Several thin covers on our painting robot end square against an inner sheet, with nothing there to take a screw. Design one small piece that gives each such corner a thread. There are four on a robot, so 800 a year.

The cover is 2 mm steel with a 5.5 mm hole. The inner part is at right angles to it and is 2 or 4 mm steel. The hole's axis is 8 mm from the inner part's face. Little else stands within 15 mm of the axis along the corner, or within 15 mm behind the cover. On the 2 mm inner part a 7 mm bundle of data cables runs along the corner across the axis, as near as 8.5 mm behind the cover. The 4 mm inner part, at one corner of the four, is a strip that stops 1 mm short of the cover and 5 mm to one side of the axis. To the other side, 2 and 16 mm from the axis, two M4 screws come through the strip 8 mm behind the cover and end flush with its face.

The piece stays on the inner part for good, while the cover comes off for service. Reckon with a 50 N pull by hand.

This is a block of 16 × 5 mm flat bar sawn to 20 mm. The thread is in the middle of the 16 mm width, so the bar's edge lies against the inner sheet when the screw lines up with the cover's hole. That edge gives a 20 × 5 mm face against the sheet, of which 15 × 4 mm bears on the strip. It is welded at its two ends only, since a bead on the cover's side would hold the cover off. On the strip one end hangs 5 mm over, so the bead there runs along the strip's edge instead. With a 1.5 mm throat, the 50 N pull 8 mm off the sheet puts about 50 N/mm² on the two 4 mm beads at the strip (400 N mm on a section modulus of 8 mm³), and less on the 5 mm beads elsewhere. That is less than half of what a fillet weld in S235 may bear.

The M4 screws in the strip set the lug's thickness, for their threads begin 6 mm behind the cover. An 8 mm thick lug would cover half the exit of the nearer one. A tap couldn't run through there once the lug is on, and a screw slightly too long would strike the lug before it clamps. At 5 mm the lug ends 1 mm short of that thread.

The M4 thread goes right through the 5 mm thickness. That is 1.25 times the screw's diameter, far more than a 50 N pull needs, and a through hole is easy to tap and to clear of paint. The data cables can lie 3.5 mm behind the lug, so its sawn edges are deburred and the screw may be 10 mm long at most, which ends 0.5 mm short of them. An M4 × 8 stands 1 mm out of the lug and stays 2.5 mm clear of the cables.

S235 welds readily to the steel sheet. The thread is cut after welding, so heat and spatter can't spoil it, and the lug is then powder coated with the part it sits on.

The part in build123d (millimetres):

```python
"""Cover lug. The origin is on the hole's axis at the cover's outer face, and z points out of the cover."""

from build123d import *

SHEET = 2  # all covers; inside bend radius the same
LUG_W = 16
LUG_L = 20
LUG_T = 5  # ends 1 mm short of the M4 screws through the strip
CUT = Mode.SUBTRACT
HERE = [Location()]


def block(x0, x1, y0, y1, z0, z1, r=0, mode=Mode.ADD):
    with BuildSketch(Plane.XY.offset(z0)) as outline:
        with Locations(((x0 + x1) / 2, (y0 + y1) / 2)):
            RectangleRounded(abs(x1 - x0), abs(y1 - y0), r) if r else Rectangle(abs(x1 - x0), abs(y1 - y0))
    extrude(outline.sketch, z1 - z0, mode=mode)


def holes(places, d, depth, above=0):
    """From `above` over each place down to `depth` under it."""
    with Locations(*[p * Pos(0, 0, (above - depth) / 2) for p in places]):
        Cylinder(d / 2, depth + above, mode=CUT)


with BuildPart() as lug:
    block(-LUG_L / 2, LUG_L / 2, -LUG_W / 2, LUG_W / 2, -SHEET - LUG_T, -SHEET)
    holes(HERE, 4, SHEET + LUG_T)

result = lug.part
```
